Porcelain tiles, 800 mm wide, slide down a 33° rack and come to rest with their lower edges against a steel ledge. Something must protect those edges; one is needed per machine, 200 a year.

- The ledge stands square to the rack's floor, 580 mm wide and 100 mm high. Its upper corners are cut off, from 40 mm up at the ends to the top edge 45 mm further in.
- The bend between floor and ledge has an inside radius of 4 mm.
- Nine tiles of 10.5 mm lie on each other, 94.5 mm in all.
- Their edges should stand 3 to 5 mm off the steel.
- The stack weighs up to 165 kg and pushes down the slope with up to 882 N; tiles are also dropped in by hand.
- Wet dust; no sharp corner may stand out past the ledge.

Glazed edges chip on bare steel, so the ledge gets a soft face. Natural rubber is resilient and grips the edges. Pressure is no problem: even a 30 kg tile pushes with only 160 N, and the lowest, which bears on 570 x 6.5 mm, presses with only about 0.04 MPa.

The pad is 4 mm thick, in the middle of the allowed range. It starts 4 mm above the rack's floor, where the bend's radius ends, so it lies flat on the steel. It reaches up to 98 mm, past the ninth tile at 94.5 mm. The lowest tile still meets it over 6.5 mm of its thickness.

Its outline follows the ledge, 5 mm in at each end and 4 mm in along the slanted corners, so no rubber edge overhangs to be caught and peeled. It is cut from sheet by laser, which needs no die for 200 pieces, and is glued on.

The part in build123d (millimetres):

```python
"""Ledge pad."""

from types import SimpleNamespace as Sizes
from build123d import *

def both(size, middle=0.0):
    """The two places at this distance from a middle."""
    return (middle - size, middle + size)


MAGAZINE = Sizes(slope=33, foot=(-65, 500), t=4, long=730, tongue=78, ledge=100, pad=4, ledge_half=290, corner=(45, 60), screws=(140, 400, 660))
CUT = Mode.SUBTRACT
FRONT = Plane.YZ


def outline(points, plane=Plane.XY, corner=fillet):
    """A polygon; a third number at a point rounds or chamfers that corner."""
    if sum(a[0] * b[1] - b[0] * a[1] for a, b in zip(points, [*points[1:], points[0]])) < 0:
        points = points[::-1]
    with BuildSketch(plane) as sketch:
        Polygon(*[p[:2] for p in points], align=None)
        for p in points:
            if len(p) > 2 and p[2]:
                corner(sketch.vertices().sort_by_distance((p[0], p[1], 0))[0], p[2])
    return sketch.sketch


def prism(points, start, end, plane=Plane.XY, mode=Mode.ADD):
    """An outline, extruded along the plane's normal."""
    extrude(outline(points, plane.offset(start)), end - start, dir=plane.z_dir, mode=mode)


def block(us, vs, ws, r=0, plane=Plane.XY, mode=Mode.ADD):
    """A rectangle with corner radius r, extruded."""
    prism([(us[0], vs[0], r), (us[1], vs[0], r), (us[1], vs[1], r), (us[0], vs[1], r)], *ws, plane, mode)


def slant_ledge(inset):
    """Takes the upper corners off the magazine's ledge or its pad."""
    m, half = MAGAZINE, MAGAZINE.ledge_half - inset
    for side in (-1, 1):
        prism([(side * half, m.ledge - m.corner[1]), (side * half, m.ledge), (side * (half - m.corner[0]), m.ledge)], -m.t - m.pad, 0, FRONT, CUT)


with BuildPart() as part:
    block(both(MAGAZINE.ledge_half - 5), (4, MAGAZINE.ledge - 2), (-MAGAZINE.pad, 0), 4, FRONT)
    slant_ledge(5)

result = part.part
```
